A yoke round an underwater pan-and-tilt head is driven at one arm; this hub carries the other arm and turns freely. z = 0 is the outer face of the head's fixed cover, plus outwards.
- Yoke arm: 16 mm pilot and six M4 on a 28 mm circle, 6 mm of screw. No screw may reach the cover.
- Cover: 20.3 mm bore from z 0 to -8. Two PTFE rotary seals run on a 20 mm diameter at z -2.3 and -5.7.
- Bearing: 15 mm bore, inner ring 20.4 mm outside, from z -8.5 to -17.5. A spiral ring 1 mm thick must keep the hub in it.
- Inside, nothing may pass z -22.
- Loads: 660 N inwards from the sea, 50 N across from the payload, turning at up to 180 degrees/s.
- Salt water outside, dry air behind the seals.
- 150 pieces a year.

The sea's 660 N is the main load, and it always acts inwards. The step from the 20 mm land down to the 15.01 mm seat sets it on the bearing's inner ring, so the spiral ring behind only keeps the hub from being pulled out.

Being wet and round, the piece is turned from 316. The seals would wear a soft land, so that part is ground, hard chromed and polished to Ra 0.2. A long chamfer at its end opens the seals as the hub slides in.

The head is 35 mm across and 10 mm thick. An M4 hole for 6 mm of screw is drilled 8.3 mm deep, and 1.7 mm of metal closes it towards the cover, or 0.7 mm under the tip of a common 118-degree drill. The head's underside runs 0.5 mm off the cover. Past the bearing the end drops to 14.95 mm, with a 1.1 mm groove for the ring and 1.5 mm of shaft behind it.

The model, in CadQuery:

```python
"""Idler hub."""

import cadquery as cq

SLIP = 0.05
BEARING_GRIP = 0.01
EDGE, SEAM, LEAD_IN = 0.3, 0.2, (0.6, 1.6)  # chamfers; the lead-in (across, along) starts narrower than the seals that it opens
PITCH = {2: 0.4, 2.5: 0.45, 3: 0.5, 4: 0.7, 5: 0.8}  # ISO 261 coarse
OUTPUT_BOSS_D = 35
OUTPUT_HOLES, OUTPUT_THREAD, OUTPUT_GRIP, PILOT_D, PILOT_DEPTH = (6, 28, 30), 4, 6, 16, 6  # holes: count, circle, start
ROLLER_FRONT = -8.5
BALL_ID = 15
BALL_SEAT = BALL_ID + BEARING_GRIP
CLIP_GROOVE_D = 14.3
CLIP_GROOVE_W = 1.1
IDLER_LAND_D = 20
IDLER_W = 9
IDLER_HEAD_REAR, IDLER_FACE = 0.5, 10.5  # the head's holes are blind, so that no screw reaches the cover


def thread_depths(d, grip):
    """Depth of thread and of drill for a screw that goes in by grip."""
    return round(grip + 1.6 * PITCH[d], 1), round(grip + 3.3 * PITCH[d], 1)


IDLER_BALL = ROLLER_FRONT - IDLER_W

floor, end = IDLER_FACE - PILOT_DEPTH, IDLER_BALL - CLIP_GROOVE_W - 1.5
pilot_r, boss_r, land_r = PILOT_D / 2, OUTPUT_BOSS_D / 2, IDLER_LAND_D / 2
seat_r, groove_r, tip_r = BALL_SEAT / 2, CLIP_GROOVE_D / 2, (BALL_ID - SLIP) / 2
across, along = LEAD_IN

hub = (
    cq.Workplane("XZ")
    .polyline([
        (0, floor),
        (pilot_r, floor),
        (pilot_r, IDLER_FACE - EDGE),
        (pilot_r + EDGE, IDLER_FACE),
        (boss_r - EDGE, IDLER_FACE),
        (boss_r, IDLER_FACE - EDGE),
        (boss_r, IDLER_HEAD_REAR + SEAM),
        (boss_r - SEAM, IDLER_HEAD_REAR),
        (land_r, IDLER_HEAD_REAR),
        (land_r, ROLLER_FRONT + along),
        (land_r - across, ROLLER_FRONT),
        (seat_r, ROLLER_FRONT),
        (seat_r, IDLER_BALL),
        (groove_r, IDLER_BALL),
        (groove_r, IDLER_BALL - CLIP_GROOVE_W),
        (tip_r, IDLER_BALL - CLIP_GROOVE_W),
        (tip_r, end + EDGE),
        (tip_r - EDGE, end),
        (0, end),
    ])
    .close()
    .revolve(360, (0, 0), (0, 1))
)

count, circle, start = OUTPUT_HOLES
thread, core = thread_depths(OUTPUT_THREAD, OUTPUT_GRIP)
hub = (
    hub.faces(">Z")
    .workplane(origin=(0, 0, IDLER_FACE))
    .polarArray(circle / 2, start, 360, count)
    .hole(OUTPUT_THREAD, thread)
    .polarArray(circle / 2, start, 360, count)
    .hole(OUTPUT_THREAD - PITCH[OUTPUT_THREAD], core)
)

result = hub
```
